A drone's speed controller has an open well in its top, where the motor's leads are plugged in. A cast lid closes over it. Water that gets into the housing must not reach the plugs.

- Datum: the well's centre, on the controller's flat top.
- Well: 90 x 48 mm, corners 5 mm.
- Flat top round it: 5 mm wide along both long sides, 7 mm at one end, 9 mm at the other, where capacitors begin.
- The lid's underside is flat, 3.5 mm above the controller's top. At the capacitors' end its flat stops 6 mm from the well.
- The lid is screwed down, and taken off for repairs; the seal should stay on the controller.
- The housing gets warm. The controller's case may not be bent by the seal.
- 3,000 a year.

The gap of 3.5 mm between a casting and a potted case will vary by some tenths, and the case must not be loaded. Solid rubber would press too hard for that. Closed-cell foam gives way easily and takes up no water.

It is 5 mm thick, so the lid squeezes it by 1.5 mm, or 30%. A few tenths of error still leave it tight.

The frame is 5 mm wide all round: 100 x 58 mm outside with 10 mm corners, and 90 x 48 mm inside with the well's own 5 mm corners. That uses the full width along the long sides, and at the capacitors' end it stays 1 mm within the lid's flat.

It is cut in one piece on a steel-rule die, so there is no joint to leak. A self-adhesive back keeps it on the controller when the lid comes off.

CAD program (CadQuery, mm):

```python
"""Well gasket. The lid squeezes it by three tenths of its thickness, round the well where the motor is plugged in.
It stands on the controller's top at z = 0. The well's centre is at x = -7, y = 0, and the capacitors are toward -x."""

import cadquery as cq

ESC_WELL = (-52, 38, -24, 24)
ESC_RIM = 5
WELL_GASKET_T = 5

x0, x1, y0, y1 = ESC_WELL
centre = ((x0 + x1) / 2, (y0 + y1) / 2)

well = (
    cq.Workplane("XY")
    .center(*centre)
    .rect(x1 - x0, y1 - y0)
    .extrude(WELL_GASKET_T)
    .edges("|Z")
    .fillet(5)
)

gasket = (
    cq.Workplane("XY")
    .center(*centre)
    .rect(x1 - x0 + 2 * ESC_RIM, y1 - y0 + 2 * ESC_RIM)
    .extrude(WELL_GASKET_T)
    .edges("|Z")
    .fillet(5 + ESC_RIM)
    .cut(well)
)

result = gasket
```
